Please design the piece that closes the bottom of our freezer rack and, turned over, its top. We need 2,000 a year.

Measure from the middle of the rack's length, its underside and its front edge. Five upright walls, 0.8 mm thick, stand at 0, ±137.3 and ±274.6 mm. Their feet rest 0.8 mm above the underside. Each has a rear flange 14 mm wide that starts 8 mm up, with its back face 138.9 mm behind the front edge. The rack's rear plane is at 139.7 mm. The end walls fold into their feet with a 1.6 mm outside radius, and their rear flanges have 3.2 mm holes at ±267 mm, 22 mm up.

The piece slides on a frosted freezer shelf, and the next rack slides along its front edge. It must keep the walls square. Lifted by its ends, the loaded rack weighs 196 N. It sees -86 °C, washing and 121 °C steam.

The walls leave 0.8 mm below their feet and 0.8 mm behind their flanges, so one 0.8 mm sheet with a single fold fills both. I use 304 stainless for the cold, the washing and the steam, laser cut and folded on the brake.

The rear lip is what keeps the walls square. At 35 mm high it laps each wall flange by 27 mm, enough for two spot welds one above the other. If the top and bottom lips alone carried the hanging rack, they would see 196 x 550 / 8 / (2 x 163) = 41 MPa.

The plate is 546 mm long. It ends 2 mm inside the end walls' outer faces, where their folds curve up, so no edge sticks out there. The front has no fold, since the next rack slides along its edge, and its corners are rounded to 2 mm. Laser cutting leaves the edges sharp, and hands meet them at the front and rear, so I have 0.2 mm ground off the front edge and around the lip, on both faces of the sheet, before the plate is welded in. The model notes this but doesn't draw it.

Two 3.2 mm holes match those in the end walls, so pins can set the plate for welding. They are symmetrical, so the same piece serves as the top.

The model, in OpenSCAD:

```openscad
// Plate. Bottom plate, and turned over the top one. The origin is the middle of its outer face.

$fn = 96;

COLUMNS = 4;
DEPTH = 139.7;
CELL_WIDTH = 135.3;  // clear width between two walls, inside the side flanges of the shelves that they carry
SHEET = 0.8;  // thickness of this plate and of the walls, and inside bend radius
CORNER = 2;  // free corners of all blanks
EDGE_BREAK = 0.2;  // ground off the cut edges that hands meet, front and rear, before welding; too small to draw
PILOT = 3.2;  // holes that set the pieces to each other for welding
SHELF_SHEET = 0.6;  // thickness of the shelves, whose side flanges lie against the walls
SHELF_WIDTH = CELL_WIDTH + 2 * SHELF_SHEET;
COLUMN_PITCH = SHELF_WIDTH + SHEET;
LENGTH = COLUMNS * COLUMN_PITCH + SHEET;
PLATE_INSET = 2;  // from each end of the rack
PLATE_LENGTH = LENGTH - 2 * PLATE_INSET;
LIP = 35;  // welded to the walls' rear flanges, the top and bottom lips make a frame that keeps the walls square
PIN_X = 8;  // from the rack's corners: pilot holes through lip and wall flange, pinned for welding
PIN_Z = 22;
eps = 0.01;

function arc(centre, r, from, to, steps = 24) =
    [for (i = [0:steps]) let (a = from + (to - from) * i / steps) centre + r * [cos(a), sin(a)]];

// Section of sheet folded up at its right end, with an inside radius of one thickness.
module folded(thickness, width, height) {
    bend = [width / 2 - 2 * thickness, 2 * thickness];
    polygon(concat(
        [[-width / 2, 0]],
        arc(bend, 2 * thickness, -90, 0),
        [[width / 2, height], [width / 2 - thickness, height]],
        arc(bend, thickness, 0, -90),
        [[-width / 2, thickness]]
    ));
}

// Cutter that rounds a sheet's corner at the origin, the sheet lying towards +x and +y.
module corner_cut() {
    translate([0, 0, -eps])
        linear_extrude(SHEET + 2 * eps)
            difference() {
                translate([-eps, -eps]) square(CORNER + eps);
                translate([CORNER, CORNER]) circle(CORNER);
            }
}

module plate() {
    difference() {
        rotate([90, 0, 90])
            linear_extrude(PLATE_LENGTH, center = true)
                folded(SHEET, DEPTH, LIP);

        for (side = [0, 1]) mirror([side, 0, 0]) {
            // free corners of the base and of the lip
            translate([-PLATE_LENGTH / 2, -DEPTH / 2, 0])
                corner_cut();
            translate([-PLATE_LENGTH / 2, DEPTH / 2, LIP])
                rotate([90, 0, 0])
                    mirror([0, 1, 0])
                        corner_cut();

            // pilot hole through the lip
            translate([-(LENGTH / 2 - PIN_X), DEPTH / 2 + eps, PIN_Z])
                rotate([90, 0, 0])
                    cylinder(d = PILOT, h = SHEET + 2 * eps);
        }
    }
}

plate();
```
